Sixteen lead-acid blocks, 40 kg together, slide in and out of a UPS as one pack. Design what they stand in; 8,000 a year.

- Blocks: four columns at 153 mm pitch front to back, four high, together 94 wide, 610 long and 260 high. Terminals and leads need 20 mm at their right.
- A thin cover, 124 x 618 mm outside, drops over them and must be held at its lower edge.
- A strap, 25 x 1.5 mm, goes round each column and under the pack. Two people lift by the straps.
- Two packs slide side by side on a steel shelf, their centrelines 138 mm apart. The shelf is 272 mm wide between its side guides and 653 long between a removable front bar and a rear lip. Nothing stands between the packs, and either may be drawn while the other is out.
- A screw head, 8.75 mm across and 5 high, stands in the shelf 55 mm right of the pack's centreline and 16 mm behind the bar. It must stop the pack when drawn 300 mm, let it in freely, and release it when lifted 5 mm.

The pack is drawn by hand from the front. Flame-retardant, indoors.

With this many features and 8,000 a year, I mould it in flame-retardant ABS, 132 x 650 x 41 mm, with 2.5 mm walls and 1° of draft.

Three runners, 6 mm high, carry it along the shelf. The straps pass between the left two and come up through eight slots beside the blocks. In a lift the straps carry the blocks from below, so the rim takes no load.

A cross rib keeps the blocks back and leaves a trough at the front, 23 mm from front to back. Fingers reach into this nose to draw the pack. Behind the rib, the pocket is 127 x 620 mm at the rim and holds the cover's edge.

Three ribs underneath reach to 1 mm above the shelf. Their steep front meets the screw head at 300 mm. Their rear slopes, so the tray rides over the head on its way in. Lifting 5 mm clears the 4 mm overlap.

The third runner is there for the right pack. With the left one out, nothing else keeps it from wandering left, and beyond 9 mm its ribs would miss the screw head, so 40 kg could be pulled off the shelf. This runner is 2 mm wide and centred 62.5 mm right of the centreline. The head lies between it and the middle runner from the start, and the pack has 2.2 mm to wander left.

It reaches the shelf, because the three ribs tip the tray up by 4.3 mm here as they pass over the 5 mm head. The runner still overlaps the head by 0.7 mm then, where a rib only as deep as the three would rise above it and could come down on top. It runs as far as the other runners and ends square at the rear. A shorter one with a sloped rear could climb onto the head and hold the pack 5 mm up. A pack that meets the head with a square end on its way in must be moved toward its side guide.

Under the left pack, this runner passes close to the shelf's middle. Rivet heads stand 2.4 mm high there and, on the upper shelf, the rim of a cable grommet 1.5 mm, where they could catch it. I ask the shelf's designer to bring both flush with the sheet.

The part in FreeCAD (millimetres):

```python
"""Battery tray. The blocks stand behind the cross rib; the nose is the grip for drawing it.
Origin at the middle of the tray's front edge, at shelf level, 1.5 mm behind the bar; BAR and STOP_Y count from the front of the cabinet's frame."""

import math

import FreeCAD as App
import Part
from FreeCAD import Vector

BAR = 44
BLOCK, BLOCK_X, BLOCK_PITCH, HOOD, STRAP = (94, 151, 65), -6, 153, (124, 618, 255), (25, 1.5)
TRAY = (132, 650, 41)
TRAY_WALL = 2.5
TRAY_NOSE = 28
RUNNER = 6
TRAY_Y, TRAY_FLOOR, HOOD_Y = BAR + 1.5, RUNNER + TRAY_WALL, TRAY_NOSE + 0.5
TRAY_OUT, STOP_X, STOP_Y = 300, 55, 60
COLUMNS = [HOOD_Y + HOOD[1] / 2 + BLOCK_PITCH * (k - 1.5) for k in range(4)]


def grid(first, second):
    return [(a, b) for a in first for b in second]


def both(size, middle=0):
    return middle - size, middle + size


def rectangle(width, height, at, level):
    x, y = at
    (left, right), (front, back) = both(width / 2, x), both(height / 2, y)
    corners = [(left, front), (right, front), (right, back), (left, back), (left, front)]
    return Part.makePolygon([Vector(a, b, level) for a, b in corners])


def rounded_outline(width, height, radius, at, level):
    x, y = at
    a, b = width / 2 - radius, height / 2 - radius
    arcs = [
        Part.makeCircle(radius, Vector(x + u, y + v, level), Vector(0, 0, 1), 90 * k, 90 * (k + 1))
        for k, (u, v) in enumerate([(a, b), (-a, b), (-a, -b), (a, -b)])
    ]
    edges = []
    for arc, following in zip(arcs, arcs[1:] + arcs[:1]):
        edges += [arc, Part.makeLine(arc.Vertexes[-1].Point, following.Vertexes[0].Point)]
    return Part.Wire(edges)


def rounded(width, height, radius, start, end, at=(0, 0), taper=0, blend=0):
    """A rounded rectangle drawn from one level down to another, where its edges may be blended."""
    inset = (start - end) * math.tan(math.radians(taper))
    prism = Part.makeLoft(
        [
            rounded_outline(width, height, radius, at, start),
            rounded_outline(width - 2 * inset, height - 2 * inset, radius - inset, at, end),
        ],
        True,
        True,
    )
    if blend:
        bottom = min(prism.Faces, key=lambda face: face.CenterOfMass.z)
        prism = prism.makeFillet(blend, bottom.Edges)
    return prism


def tray_outside():
    """It slides on three runners; the straps pass between the left two, and the stop screw in the shelf stands between the right two.
    Three ribs meet this screw, and ride over it on the way in."""
    width, length, height = TRAY
    stop = STOP_Y - TRAY_Y + TRAY_OUT + 4
    outside = rounded(width, length, 5, height, RUNNER, (0, length / 2), taper=1, blend=3)
    added = []
    for x in both(BLOCK[0] / 2 + 5.5, BLOCK_X):
        added.append(rounded(2, length - 16, 0.8, RUNNER, 0, (x, length / 2), taper=1))
    # The third runner keeps the ribs in line with the screw; it starts inside the floor, whose edge is blended here
    added.append(rounded(2, length - 16, 0.8, RUNNER + 1, 0, (STOP_X + 7.5, length / 2), taper=1))
    for x in (STOP_X - 4, STOP_X, STOP_X + 4):
        top = rectangle(1.8, 24, (x, stop + 12), RUNNER)
        bottom = rectangle(1.6, 6 - 0.1, (x, stop + (0.1 + 6) / 2), 1)
        added.append(Part.makeLoft([top, bottom], True, True))
    return outside.multiFuse(added)


def strap_slots(level):
    across, along = 4, STRAP[0] + 2
    return [
        Part.makeBox(across, along, 6, Vector(x - across / 2, y - along / 2, level - 3))
        for x, y in grid(both((BLOCK[0] + STRAP[1]) / 2, BLOCK_X), COLUMNS)
    ]


width, length, height = TRAY
tray = tray_outside()
for start, end in ((TRAY_WALL, TRAY_NOSE - 2), (TRAY_NOSE - 0.5, length - TRAY_WALL)):
    tray = tray.cut(
        rounded(width - 2 * TRAY_WALL, end - start, 2.5, height, TRAY_FLOOR, (0, (start + end) / 2), taper=1, blend=0.8)
    )
for slot in strap_slots(TRAY_FLOOR):
    tray = tray.cut(slot)

result = tray.removeSplitter()
Part.show(result)
```
